This piece closes the front of a tracked pipe crawler, carries its two bumper pins and adds weight for grip. Heights are from the floor, in mm.

- Weight: 3.5 to 5 kg.
- Hull: a flat front face with M6 threads 62 apart, at heights 81 and 145. Below height 72.2 the hull is set back by 26.2. The face ends at height 152; above it the top cover's edge lies flush, up to 162, with 0.15 of play.
- Pins: M8 studs 12 long, 112 apart at height 145, pointing forward within 10° of level. A stalled crawler pushes one pin with 660 N.
- Room: 150 wide between the ends of the track bolts; a camera head turns above height 169; the camera's side view starts 46 ahead of the hull's face.
- Keep 30 clear of the floor and ride up on debris.
- Wet, gritty pipes. 24 a year.

The weight decides the material. The shape that fills the room has about 0.48 litres: 4.1 kg in brass, but only 1.3 kg in aluminium. Free-cutting brass also mills fast and doesn't rust.

It is milled from solid, 148 mm wide and 130 high, from 35 to 165 mm above the floor. That leaves 1 mm beside each track bolt's end. A bolt may be 0.5 mm overlong and the nose can sit 0.3 mm aside on its screws, so a width of 149 mm, with 0.5 mm a side, would be too much. A foot reaches back under the hull's step, with 0.2 mm of air, so that only the front face seats. The top cover's edge can stand 0.15 mm forward and would hold a flat back off the hull, so the back is relieved by 0.5 mm above height 151. That is 1 mm below the cover's edge, because the nose can sit up to 0.2 mm high on its screws.

The upper face leans by 5° and takes the pins in M8 threads 14 mm deep. Below it, two faces slope at 55° and 43° to the floor and lift the crawler onto debris. A V-line 0.8 mm wide runs along the lower crease.

Four M6 screws go in from the front, with their heads in 11 mm counterbores. The lower two have their seats at y = 24, which sinks the heads about 1 mm below the sloping face at their bottom edge. With seats 2 mm shallower they would stand about 1 mm out of it, where debris can catch. A push on the pins presses the nose onto the hull and doesn't load the screws.

The part in CadQuery (millimetres):

```python
"""Nose. z is the height above the floor; y runs back from the upper crease, and the hull's face is at y = 32."""

from math import atan2, cos, degrees, radians, sin, sqrt, tan
import cadquery as cq

SIDES = (1, -1)
PITCH = {2: 0.4, 2.5: 0.45, 3: 0.5, 4: 0.7, 5: 0.8, 6: 1, 8: 1.25, 10: 1.5, 12: 1, 16: 1.5, 20: 1.5}
CLEAR = {2: 2.4, 2.5: 2.9, 3: 3.4, 4: 4.5, 5: 5.5, 6: 6.6}
NOSE_W, NOSE_TOP, NOSE_CREASE, NOSE_RAKE = 148, 165, 101, 5
NOSE_KNEE, NOSE_CHIN, NOSE_SEAM = (27, 62), (56, 35), 0.8
NOSE_STEP = 72
NOSE_RELIEF = (151, 0.5)  # height from which the back stays off the top cover's edge, and depth
NOSE_SCREW_X, NOSE_SCREWS = 31, ((145, 11), (81, 24))  # height, and y of the head's seat
PIN_X = 56
PIN_UP = 44
PIN_STUD = 12
HULL_FRONT = 32


def polar(r, angle):
    return r * cos(radians(angle)), r * sin(radians(angle))


def core(d):
    """The tap drill."""
    size = d - PITCH[d]
    return round(size + 0.001, 2 if size < 3 else 1)


def tapped(d, depth):
    """Cutter for a blind thread, drilled three pitches deeper."""
    r, bottom = core(d) / 2, depth + 3 * PITCH[d]
    return (
        cq.Workplane("XZ")
        .polyline([(0, 0), (d / 2, 0), (d / 2, -depth), (r, -depth), (r, -bottom), (0, -bottom - r * tan(radians(20)))])
        .close()
        .revolve(360, (0, 0), (0, 1))
        .val()
    )


NOSE_FACET = cq.Plane((0, 0, NOSE_CREASE), (1, 0, 0), (0, -cos(radians(NOSE_RAKE)), sin(radians(NOSE_RAKE))))
CHIN_SLOPE = degrees(atan2(NOSE_CHIN[1] - NOSE_KNEE[1], NOSE_CHIN[0] - NOSE_KNEE[0]))
SEAM_ROOT, SEAM_LIP = ((NOSE_KNEE[0] + y, NOSE_KNEE[1] + z) for y, z in (polar(NOSE_SEAM / sqrt(2), CHIN_SLOPE + 45), polar(NOSE_SEAM, CHIN_SLOPE)))

top = (NOSE_TOP - NOSE_CREASE) * tan(radians(NOSE_RAKE))
nose = (
    cq.Workplane("YZ")
    .polyline([(top, NOSE_TOP), (0, NOSE_CREASE), NOSE_KNEE, SEAM_ROOT, SEAM_LIP, NOSE_CHIN, (NOSE_CHIN[0] + 2, NOSE_CHIN[1]), (NOSE_CHIN[0] + 2, NOSE_STEP),
               (HULL_FRONT, NOSE_STEP), (HULL_FRONT, NOSE_RELIEF[0]), (HULL_FRONT - NOSE_RELIEF[1], NOSE_RELIEF[0]),
               (HULL_FRONT - NOSE_RELIEF[1], NOSE_TOP)])
    .close()
    .extrude(NOSE_W / 2, both=True)
)
for z, seat in NOSE_SCREWS:
    nose = (
        nose.copyWorkplane(cq.Workplane("XZ"))
        .pushPoints([(s * NOSE_SCREW_X, z) for s in SIDES])
        .cboreHole(CLEAR[6], 11, seat, HULL_FRONT)
    )
pin_hole = tapped(8, PIN_STUD + 2)
nose = (
    nose.copyWorkplane(cq.Workplane(NOSE_FACET))
    .pushPoints([(s * PIN_X, PIN_UP) for s in SIDES])
    .cutEach(lambda loc: pin_hole.moved(loc), True)
)

result = nose
```
